- Moving half of a drone's folding arm joint; it also holds the arm tube.
- Datum: joint face on the arm's axis; x outward, y across, z along the fold pin; mm.
- Arm: carbon tube, 39.95 outside, 36 inside. It must neither turn nor pull out.
- Fold pin at (−40, −33), in two flanged bushes 10 outside and 9.5 long; the fixed fork is 26 wide and the flanges are 1 thick.
- The fixed half bears on the face at y over 11, z beyond ±15, out to 23.
- The lock's roller, 16 wide, pulls toward the fixed half on a hardened 8 mm dowel at (8, 30), with 4.5 kN at each locking.
- A 6 mm sprung button in the lever, with a 3 mm neck, must catch at (50, 28).
- The shut lever stops on the sleeve's crown at y = 23, from x = 72 outward.
- Thrust bends the joint with 95 N·m.
- A 16 mm cable loom enters the tube and wraps the knuckle as the arm folds 131 degrees.
- 1,200 a year.

The lock sets the material. Its dowel sits in a lip 16 mm wide and 10.5 mm deep, about 7 mm above the body. At 4.5 kN the lip's foot sees 4,500 × 7 / (16 × 10.5² / 6) = 107 MPa before any notch effect, at every locking, and only 4 mm of metal stands behind the dowel. The dowel's hole, open at the front, makes a weaker place than the foot: 3 mm below the dowel's axis 5.4 mm of metal is left, which sees at least 4,500 × 3 / (16 × 5.4² / 6) = 174 MPa. I mill the sleeve from 7075-T6, which yields at about 500 MPa.

The tube enters from x = 12 to 77 mm, in a 40 mm bore with 3 mm walls. A 2 mm slit and two M4 screws clamp it. Two M3 screws at x = 23 mm pass into the tube, so it can't turn or creep if the clamp relaxes.

The knuckle is 23.8 mm high, which with both bush flanges leaves 0.2 mm in the fork. Its back is rounded to 10.5 mm as a saddle for the loom, with a hole for a tie. A 3 mm thick keyhole lug catches the button, and a ramp on it pushes the button aside as the lever shuts.

CAD program (build123d, mm):

```python
"""Hinge sleeve."""

import functools
import math
from build123d import *

LEAD_IN = 0.5  # chamfer at the mouth of a seat
CLEAR = {3: 3.4, 4: 4.5, 5: 5.5, 6: 6.6}  # clearance holes, ISO 273 medium
TUBE_D = 40
TUBE_FROM = 12
TUBE_SCREW_X = 23
TUBE_SCREW_SEAT = (6, 0.25)
HEAD_W = 46
CABLE_BORE = 32
CABLE_MOUTH = 1.5
FOLD_PIN = (-40, -33)
KNUCKLE_R = 8.5
KNUCKLE_H = 23.8
LOOM_SADDLE = 10.5
LOOM_TIE = (-14, 5, 7)  # a tie in the knuckle pushes the loom back as the arm spreads: place, hole (right through), depth of the tie's stem
FLANGE_L, SLEEVE_L = 15, 77
SLEEVE_LUG, SLEEVE_SCREWS, SLEEVE_SLIT = (33, 16, 24), [(37, -28), (62, -28)], (2, 50, 45)  # lugs: reach, twice the height of their screw seat over the slit's middle, start; slit: width, saw, its last place
LEVER_PIN = (-6.5, 29.5)
DOWEL_GRIP = 0.02
BUSH = (8, 10, 9.5, 15, 1)  # flanged plain bush: bore, outside, length, flange and its thickness
LIP, STRIKE_D, STRIKE_REACH, STRIKE_ANGLE = (10.5, 35.5), 8, 14.5, 2  # the sleeve's lip: front, top; a hardened dowel in it, as seen from the lever's pin
ROLLER_W = 16
CATCH_AT = (50, 28)
CATCH_D = 6
KEEPER = (13, 34.3, 3)
KEEPER_SLOT = 3.4
KEEPER_RAMP = 2.5
UP = (Align.CENTER, Align.CENTER, Align.MIN)
DOWN = (Align.CENTER, Align.CENTER, Align.MAX)
CUT = Mode.SUBTRACT


def sin(degrees):
    return math.sin(math.radians(degrees))


def cos(degrees):
    return math.cos(math.radians(degrees))


def outline(points, plane=Plane.XY):
    """A polygon on a plane; a third number rounds that corner."""
    area = sum(p[0] * q[1] - p[1] * q[0] for p, q in zip(points, [*points[1:], points[0]]))
    with BuildSketch(plane) as sketch:
        Polygon(*[p[:2] for p in (points if area > 0 else points[::-1])], align=None)
        for radius in sorted({p[2] for p in points if len(p) > 2}):
            fillet([sketch.vertices().sort_by_distance((*p[:2], 0))[0] for p in points if len(p) > 2 and p[2] == radius], radius)
    return sketch.sketch


def mirrored(half):
    """The points of a half outline and their images across the second axis."""
    return [*half, *[(-p[0], *p[1:]) for p in half[::-1]]]


def lead_in(d, size=LEAD_IN):
    """The chamfer at the mouth of a hole that runs down from the present locations."""
    Cone(d / 2, d / 2 + size, size, align=DOWN, mode=CUT)


STRIKE_AT = (LEVER_PIN[0] + STRIKE_REACH * cos(STRIKE_ANGLE), LEVER_PIN[1] + STRIKE_REACH * sin(STRIKE_ANGLE))


@functools.cache
def make_hinge_sleeve():
    """The moving half: a slit socket for the tube, the knuckle on one side, and the lock's lip and the catch's keeper on the other."""
    (px, py), half, (reach, lug, start), (slit, saw, last) = FOLD_PIN, HEAD_W / 2, SLEEVE_LUG, SLEEVE_SLIT
    (front, high), (length, top, thick), back = LIP, KEEPER, py - KNUCKLE_R + 2 * LOOM_SADDLE
    with BuildPart() as sleeve:
        with BuildSketch(Plane.YZ) as socket:
            Circle(half)
            with Locations((-reach / 2, 0)):
                Rectangle(reach, KNUCKLE_H)
            Rectangle(top, thick, align=(Align.MIN, Align.CENTER))
            fillet(socket.vertices().filter_by(lambda v: 10 < abs(v.X) < half), 8.5)
            with Locations((half, 0)):  # a land on the crown stops the lever
                Rectangle(top, HEAD_W, align=(Align.MIN, Align.CENTER), mode=CUT)
        extrude(amount=SLEEVE_L)
        with Locations((FLANGE_L / 2, 0)):
            Box(FLANGE_L, HEAD_W, HEAD_W)
        with BuildSketch():
            add(outline([(px, back), (FLANGE_L, back), (FLANGE_L, -reach), (px + 12, py - KNUCKLE_R, 20), (px, py - KNUCKLE_R)]))
            with Locations((px, back - LOOM_SADDLE)):
                Circle(LOOM_SADDLE)
        extrude(amount=KNUCKLE_H / 2, both=True)
        extrude(outline([(0, half - 1), (FLANGE_L, half - 1), (FLANGE_L, half), (front, half, 3.2), (front, high, 1), (0, high, 1)]), ROLLER_W / 2, both=True)
        with BuildSketch():
            add(Pos(CATCH_AT[0], 0) * outline(mirrored([(length, half - 1), (length, half), (length / 2, half, 3.2), (length / 2, top, 2)])))
            with Locations(CATCH_AT):
                Circle(CATCH_D / 2 + 0.1, mode=CUT)
                Rectangle(KEEPER_SLOT, top, align=(Align.CENTER, Align.MIN), mode=CUT)
        extrude(amount=thick / 2, both=True)
        extrude(outline([(top - KEEPER_RAMP, -thick / 2), (top, KEEPER_RAMP - thick / 2), (top, -thick / 2)], Plane.YZ.offset(CATCH_AT[0])), length, both=True, mode=CUT)
        with BuildSketch(Plane.XY.offset(lug / 2)):  # seat for the clamp screws
            with Locations((start + 40, -half - 20)):
                RectangleRounded(80, 40, 5.5)
        extrude(amount=half, mode=CUT)
        with BuildSketch():  # a notch parts the two lugs
            with Locations(((SLEEVE_SCREWS[0][0] + SLEEVE_SCREWS[1][0]) / 2, -reach)):
                Circle(5.5)
        extrude(amount=half, both=True, mode=CUT)
        with Locations((TUBE_FROM, 0)):
            Cylinder(TUBE_D / 2, SLEEVE_L, rotation=(0, 90, 0), align=UP, mode=CUT)
        with Locations(Plane.YZ.offset(SLEEVE_L)):
            Cylinder(CABLE_BORE / 2, SLEEVE_L, align=DOWN, mode=CUT)
            lead_in(TUBE_D)
        with Locations(Rot(0, -90, 0)):
            lead_in(CABLE_BORE, CABLE_MOUTH)
        with BuildSketch():
            with Locations((last + 30, -TUBE_D / 2 + 3 - saw / 2)):
                SlotCenterToCenter(60, saw)
        extrude(amount=slit / 2, both=True, mode=CUT)
        with Locations(FOLD_PIN):
            Cylinder(BUSH[1] / 2, HEAD_W, mode=CUT)
        with Locations(STRIKE_AT):
            Cylinder((STRIKE_D - DOWEL_GRIP) / 2, HEAD_W, mode=CUT)
        with Locations(Pos(LOOM_TIE[0], py - KNUCKLE_R) * Rot(90, 0, 0)):
            Cylinder(LOOM_TIE[1] / 2, 2 * LOOM_SADDLE, align=DOWN, mode=CUT)
        with Locations(*[Rot(turn, 0, 0) * Pos(TUBE_SCREW_X, 0, half) for turn in (0, 180)]):
            Cylinder(TUBE_SCREW_SEAT[0] / 2, TUBE_SCREW_SEAT[1], align=DOWN, mode=CUT)
            Cylinder(1.5, half, align=DOWN, mode=CUT)
        with Locations(*SLEEVE_SCREWS):
            Cylinder(CLEAR[4] / 2, half, align=UP, mode=CUT)
            Cylinder(2, half, align=DOWN, mode=CUT)
    return sleeve.part


result = make_hinge_sleeve()
```
